A hand lever straddles the flat shank of a hook. One of these parts on each side keeps it central and carries its pivot pin.

- The shank is 7 mm thick, with an 11 mm bore right through. The two parts enter from opposite faces.
- The lever's cheeks are 19.5 mm apart inside and must turn freely.
- The pivot pin is 8.35 mm thick and turns in this part.
- When the hook's lock is loaded, a second pin in the lever shifts up to 0.075 mm before the body stops it. The pivot pin must have more radial freedom than that, so that this part never takes the lock's load.
- A spring coil surrounds one of the two, and its bore shrinks to 14.4 mm.
- Load: the palm's squeeze, up to 40 N.
- Outdoor use; 120,000 a year.

With a load of 40 N, strength hardly matters, so I choose a shape that a header can make in one piece: a ring with a spigot, in C10C cold-heading steel, zinc plated.

The spigot is 10.85 mm across for the 11 mm bore and 3 mm long, so the two leave 1 mm between them inside the shank. The ring stands 6 mm off the face. Two rings and the shank make 19 mm, which leaves the lever 0.5 mm of side play.

The ring is 13.5 mm across, 0.45 mm clear of the spring all round at its tightest. The 8.6 mm bore gives the pin 0.125 mm of radial freedom, more than the 0.075 mm the lock needs, so the body takes that load first. Chamfers of 0.3 mm at both ends of the bore guide the pin in.

CAD program (FreeCAD, mm):

```python
"""Spacer."""

import FreeCAD as App
import Part
from FreeCAD import Vector

RUN_PLAY, SIDE_PLAY = 0.15, 0.5  # spigot in its bore, on the diameter; lever along its pivot pin
LEAD_IN = 0.3
LEVER_INSIDE = 19.5
SHANK_T = 7
PIVOT_BORE = 11  # takes the spacers' spigots
SPACER_D, SPACER_BORE, SPACER_L = 13.5, 8.6, (LEVER_INSIDE - SHANK_T - SIDE_PLAY) / 2
SPIGOT_D, SPIGOT_L = PIVOT_BORE - RUN_PLAY, 3

spigot = Part.makeCylinder(SPIGOT_D / 2, SPIGOT_L, Vector(0, 0, -SPIGOT_L))
bore = Part.makeCylinder(SPACER_BORE / 2, SPIGOT_L + SPACER_L, Vector(0, 0, -SPIGOT_L))

spacer = Part.makeCylinder(SPACER_D / 2, SPACER_L).fuse(spigot).cut(bore)
bore_rims = [
    e for e in spacer.Edges
    if isinstance(e.Curve, Part.Circle) and abs(e.Curve.Radius - SPACER_BORE / 2) < 1e-6
]
spacer = spacer.makeChamfer(LEAD_IN, bore_rims)

result = spacer
Part.show(result)
```
